Around a robot's shoulder, the gap between the fixed pedestal and the swinging arm has to be closed against dust and fingers, without touching anything that turns. From the pedestal's top face and the shoulder axis, the pedestal offers a 112 mm round head with a 95 mm recess 3.5 mm deep and four M3 threads on a 102 mm circle; inside stands a 90 mm drum, whose upper part turns with the arm, and the arm's flat underside passes at 14 mm height. It carries no load, is in plain view, and 1,000 are made a year.

A plain ring does this, turned from 6061 tube so that little metal is wasted, and painted because it shows.

The 91 mm bore leaves 0.5 mm round the drum. The height of 11 mm leaves 3 mm under the arm: enough never to rub, and too narrow for a finger. The outside is 110 mm, just inside the pedestal's head.

That small gap round the drum needs good centring, which four screws in clearance holes can't give. A spigot of 94.96 mm, 3 mm long, does it in the pedestal's recess and stops short of the bottom, so the ring sits on its flange. The spigot is masked when the ring is painted: it has only 0.04 mm of play in the recess, and a coat of 0.05 mm a side would keep it out.

The four M3 heads must not stand up into the arm's path. They go into 6 mm counterbores 5 mm deep, which puts them 2 mm below the top.

CAD program (build123d, mm):

```python
"""Shoulder ring."""

import math
from typing import NamedTuple
from build123d import *

PITCH = {3: 0.5, 4: 0.7, 5: 0.8, 6: 1, 8: 1.25, 10: 1.5, 12: 1, 28: 1.5, 32: 1.5}
CLEAR = {3: 3.4, 4: 4.5, 5: 5.5, 8: 9, 10: 10.5}
LEAD_IN, SLIP = 0.5, 0.04  # chamfer on fits; play that comes off a pilot's diameter
DOWN, UP = (0, 0, -1), (0, 0, 1)
RING_D, RING_BORE, RING_T, RING_SPIGOT, RING_PCD = 110, 91, 11, (95, 3), 102


class Holes(NamedTuple):
    """A pattern of like holes: their mouths, the way the drill goes, and a counterbore (d, depth) or countersink."""
    name: str
    spots: list
    way: tuple
    d: float
    depth: float
    kind: str = "drill"
    blind: bool = False
    head: tuple = ()
    sink: float = 0
    fine: float = 0

    @property
    def pitch(self):
        return self.fine or PITCH[self.d]


def sin(a):
    return math.sin(math.radians(a))


def cos(a):
    return math.cos(math.radians(a))


def circle_of(pcd, angles, z, centre=(0, 0), start=0):
    """Points on a bolt circle: at the angles given, or so many evenly."""
    if isinstance(angles, int):
        angles = [start + 360 * k / angles for k in range(angles)]
    return [(centre[0] + pcd / 2 * cos(a), centre[1] + pcd / 2 * sin(a), z) for a in angles]


def outline(points, radii=0, plane=Plane.XY):
    """A polygon with rounded corners, as a face."""
    radii = radii if isinstance(radii, (list, tuple)) else [radii] * len(points)
    edges, ends = [], []
    for k, r in enumerate(radii):
        a, p, b = Vector(*points[k - 1]), Vector(*points[k]), Vector(*points[(k + 1) % len(points)])
        u, v = (a - p).normalized(), (b - p).normalized()
        half = math.acos(max(min(u.dot(v), 1), -1)) / 2
        reach = r / math.tan(half)
        ends.append((p + u * reach, p + (u + v).normalized() * (r / math.sin(half) - r) if r else None, p + v * reach))
    for k, (a, mid, b) in enumerate(ends):
        edges += [Edge.make_three_point_arc(a, mid, b)] if mid is not None else []
        edges.append(Edge.make_line(b, ends[(k + 1) % len(ends)][0]))
    return plane * Face(Wire(edges))


def turned(profile, centre=(0, 0), mode=Mode.ADD):
    """A closed profile of (radius, z), revolved about an upright axis."""
    revolve(outline(profile, 0, Plane((*centre, 0), (1, 0, 0), (0, -1, 0))), Axis((*centre, 0), UP), mode=mode)


def broken(points, c=LEAD_IN):
    """A closed, anticlockwise turned profile with its square outside corners chamfered."""
    out = []
    for k, p in enumerate(points):
        u, v = Vector(*p) - Vector(*points[k - 1]), Vector(*points[(k + 1) % len(points)]) - Vector(*p)
        square = p[0] > 0 and abs(u.dot(v)) < 1e-6 and u.cross(v).Z > 0 and min(u.length, v.length) > 2.1 * c
        out += [tuple(Vector(*p) - u.normalized() * c)[:2], tuple(Vector(*p) + v.normalized() * c)[:2]] if square else [p]
    return out


def drill(*patterns):
    for h in patterns:
        r = h.d / 2
        mouth = [(h.head[0] / 2, 0), (h.head[0] / 2, h.head[1]), (r, h.head[1])] if h.head else [(h.sink / 2, 0), (r, h.sink / 2 - r)] if h.sink else [(r, 0)]
        core = (h.d - h.pitch) / 2 if h.kind == "tap" else r - 0.1
        beyond = 3 * h.pitch if h.kind == "tap" else 1.5
        end = [(core, h.depth), (core, h.depth + beyond), (0, h.depth + beyond)] if h.blind and h.kind != "drill" else [(0, h.depth)]
        tool = Solid.revolve(outline([(0, -0.5), (mouth[0][0], -0.5), *mouth, (r, h.depth), *end], 0, Plane.XZ), 360, Axis.Z)
        add([Plane(p, z_dir=h.way) * tool for p in h.spots], mode=Mode.SUBTRACT)


RING_PROFILE = broken([(RING_BORE / 2, -RING_SPIGOT[1]), ((RING_SPIGOT[0] - SLIP) / 2, -RING_SPIGOT[1]), ((RING_SPIGOT[0] - SLIP) / 2, 0), (RING_D / 2, 0), (RING_D / 2, RING_T), (RING_BORE / 2, RING_T)])
RING_HOLES = {"screws": Holes("screws", circle_of(RING_PCD, 4, RING_T, start=45), DOWN, CLEAR[3], RING_T, head=(6, 5))}

with BuildPart() as ring:
    turned(RING_PROFILE)
    drill(*RING_HOLES.values())

result = ring.part
```
